- Job: on each side of a car lift's base, hold the outer face of the mast's gusset so that the mast can't tip.
- Datum: rear face of the front base beam, on top of the floor plate.
- Neighbours: the rear base beam starts at 535 mm; both beams are 100 mm high. Three stiffening webs, also 100 high, meet the outer face at 90, 268 and 445 mm. A tread plate lies on them.
- Two M20 bolts pass through at 80 and 500 mm, both 180 mm up. They clamp the gusset between this part and an inner plate, a separate one at each bolt. The gusset stands 3 mm off the plates on both sides, and shims at the bolts fill the gaps.
- Load: 18 kN at each bolt, down at the front one and up at the rear one.
- Oily, wet floor.
- 120 a year.

The part must carry two bolt loads into the floor plate and both beams, so it is one flat plate that fills the 535 mm between the beams and is welded along its foot and ends. Laser-cut S355 suits a flat outline with two holes.

It is 15 mm thick. The bolt then bears on its hole with 18,000/(20 × 15) = 60 MPa.

The plate is 225 mm high, which leaves 34 mm of steel above each 22 mm hole. Tearing out upward at the rear bolt would shear 2 × 34 × 15 = 1,020 mm², at only 18 MPa. The 22 mm holes give an M20 bolt 2 mm of room, which a welded base needs.

The lower corners stay square for the welds, and the upper ones are rounded to 5 mm. Above the front beam the edge leans back by 20 mm. The plate is painted with the finished base.

CAD program (build123d, mm):

```python
"""Outer cheek, drawn flat: x runs to the rear, and y up from the top of the floor plate.

The rear face of the front base beam lies at x = -200. CHEEK_TOP and CHEEK_BOLT_Z count from the floor, 20 below the plate's foot.
"""

from build123d import *

HEAVY = 15
THICK = 20
CLEAR = {3: 3.4, 4: 4.5, 5: 5.5, 6: 6.6, 8: 9, 12: 13.5, 16: 17.5, 20: 22}  # ISO 273 medium
BASE_H = 100
WELL_FRONT, WELL_REAR = -200, 335
CHEEK_TOP = 245
CHEEK_RAKE = 20
CHEEK_BOLT_Y = (-120, 300)
CHEEK_BOLT_Z = 200


def outline(*corners):
    """A plate's outline through (x, y) or (x, y, corner radius)."""
    with BuildSketch() as sketch:
        with BuildLine():
            Polyline([c[:2] for c in corners], close=True)
        make_face()
        for x, y, radius in (c for c in corners if len(c) == 3):
            fillet(sketch.vertices().sort_by_distance((x, y, 0))[0], radius)
    face = sketch.face()
    return face if face.normal_at().Z > 0 else -face


front = WELL_FRONT
rear = WELL_REAR

top, rake = CHEEK_TOP - THICK, CHEEK_RAKE * (front == WELL_FRONT)
nose = [(front + rake, top, 5), (front, BASE_H)] if rake else [(front, top, 5)]
with BuildPart() as plate:
    extrude(outline((front, 0), (rear, 0), (rear, top, 5), *nose), HEAVY)
    with Locations([(y, CHEEK_BOLT_Z - THICK) for y in CHEEK_BOLT_Y if front < y < rear]):
        Hole(CLEAR[20] / 2)

result = plate.part
```
